- Guard behind the front or rear air outlet of a transformer cabinet. It lets warm air out and keeps fingers off live parts: no opening may reach 12 mm.
- Datum: underside of the 1.5 mm steel lid, and the cabinet's mid-depth.
- The guard hangs from the lid and is lifted off with it.
- Below the outlet a drip baffle, 634 wide, leans in at 45°. Its upper edge lies 198 from mid-depth and 59 below the lid.
- The narrowest way between baffle and lid flange is 53 x 640 mm; the guard should be about as open.
- At each end stands a cheek of the side wall, 640 between the two. Their inner edges lie 231 from mid-depth. The ends must be closed from there inward, down to the baffle.
- The core frame reaches 140 from mid-depth and up to 56 below the lid.
- Yearly need: 600.

The air's narrowest way is 53 × 640 = 0.034 m², and a single slotted wall under the lid is too low to match it. So the screen has a wall and a shelf, both slotted. Each has 48 slots 10 wide, 42 long in the wall and 32 in the shelf: 48 × (399 + 299) mm² = 0.0335 m². Ten millimetres keeps a finger out.

It is turret-punched from 1.5 mm DC01, for the repeated slots, then folded. A 22 mm flange is spot welded to the lid, and both are powder coated together.

The wall stands 153 from mid-depth, 11.5 clear of the core frame. The shelf runs 43 outward and ends about 4 mm from the baffle's edge, so no finger-wide gap is left there.

Wings close the ends. They reach within 2 mm of the cheeks, and their tails hang 104 below the lid, past the baffle's sloping ends. A 12 mm chamfer on each tail leads the lid in between the cheeks.

The model, in CadQuery:

```python
"""Vent screen. Slotted wall and shelf that reach from the lid (z = 0) to the baffle's edge, as open as the vent itself, and keep fingers out.

Its wings close the ends, up to the cheeks; their cut corners lead the lid in.
The wall's outer face lies on y = 0, 153 from the cabinet's mid-depth, and -y points out of the cabinet."""

import cadquery as cq

WIDTH = 710
WALL_T, COVER_T = 2, 1.5
SIDE_FLANGE = 35
LID_H = 57
SCREEN_L = WIDTH - 2 * (SIDE_FLANGE - WALL_T)
SCREEN_FLANGE = 22
SCREEN_SHELF = 43
SCREEN_SLOT, SHELF_SLOT, SCREEN_PITCH, SCREEN_COUNT = (42, 10), (32, 10), 13, 48
WING_L, WING_DROP, WING_TAIL, WING_RELIEF, WING_LEAD_IN = 76, 104, 33, 6, 12


def bent(path, t):
    """Section of sheet t thick that lies to the left of a path; the inside radius is t."""
    points = [cq.Vector(*p) for p in path]
    ways = [(b - a).normalized() for a, b in zip(points, points[1:])]
    lefts = [cq.Vector(-w.y, w.x) for w in ways]
    mitres = [lefts[0], *((a + b) / (1 + a.dot(b)) for a, b in zip(lefts, lefts[1:])), lefts[-1]]
    others = [p + m * t for p, m in zip(points, mitres)]
    outline = [p.toTuple() for p in [*points, *others[::-1], points[0]]]
    section = cq.Sketch().polygon(outline)
    for a, b, near, far in zip(ways, ways[1:], points[1:], others[1:]):
        inside, outside = (far, near) if a.cross(b).z > 0 else (near, far)
        section = section.vertices(cq.selectors.NearestToPointSelector(inside.toTuple())).fillet(t).reset()
        section = section.vertices(cq.selectors.NearestToPointSelector(outside.toTuple())).fillet(2 * t).reset()
    return section


drop, half = LID_H - COVER_T, SCREEN_L / 2

screen = (
    cq.Workplane("YZ")
    .placeSketch(bent([(SCREEN_FLANGE, 0), (0, 0), (0, COVER_T - drop), (-SCREEN_SHELF, COVER_T - drop)], COVER_T))
    .extrude(half - WING_RELIEF, both=True)
)
wings = (
    cq.Workplane("XY", origin=(0, 0, WING_RELIEF - drop))
    .placeSketch(bent([(half, -WING_L), (half, COVER_T), (-half, COVER_T), (-half, -WING_L)], COVER_T))
    .extrude(drop - 2 * WING_RELIEF)
)
tail = (
    cq.Workplane("YZ", origin=(-half, 0, 0))
    .polyline([
        (-WING_L + WING_LEAD_IN, -WING_DROP),
        (-WING_L + WING_TAIL, -WING_DROP),
        (-WING_L + WING_TAIL, WING_RELIEF - drop),
        (-WING_L, WING_RELIEF - drop),
        (-WING_L, -WING_DROP + WING_LEAD_IN),
    ])
    .close()
    .extrude(COVER_T)
)
wall_slots = (
    cq.Workplane("XZ", origin=(0, 0, -drop / 2))
    .rarray(SCREEN_PITCH, 1, SCREEN_COUNT, 1)
    .slot2D(*SCREEN_SLOT, 90)
    .extrude(-COVER_T)
)
shelf_slots = (
    cq.Workplane("XY", origin=(0, -SCREEN_SHELF / 2, -drop))
    .rarray(SCREEN_PITCH, 1, SCREEN_COUNT, 1)
    .slot2D(*SHELF_SLOT, 90)
    .extrude(COVER_T)
)

result = screen.union(wings).union(tail).union(tail.mirror("YZ")).cut(wall_slots).cut(shelf_slots)
```
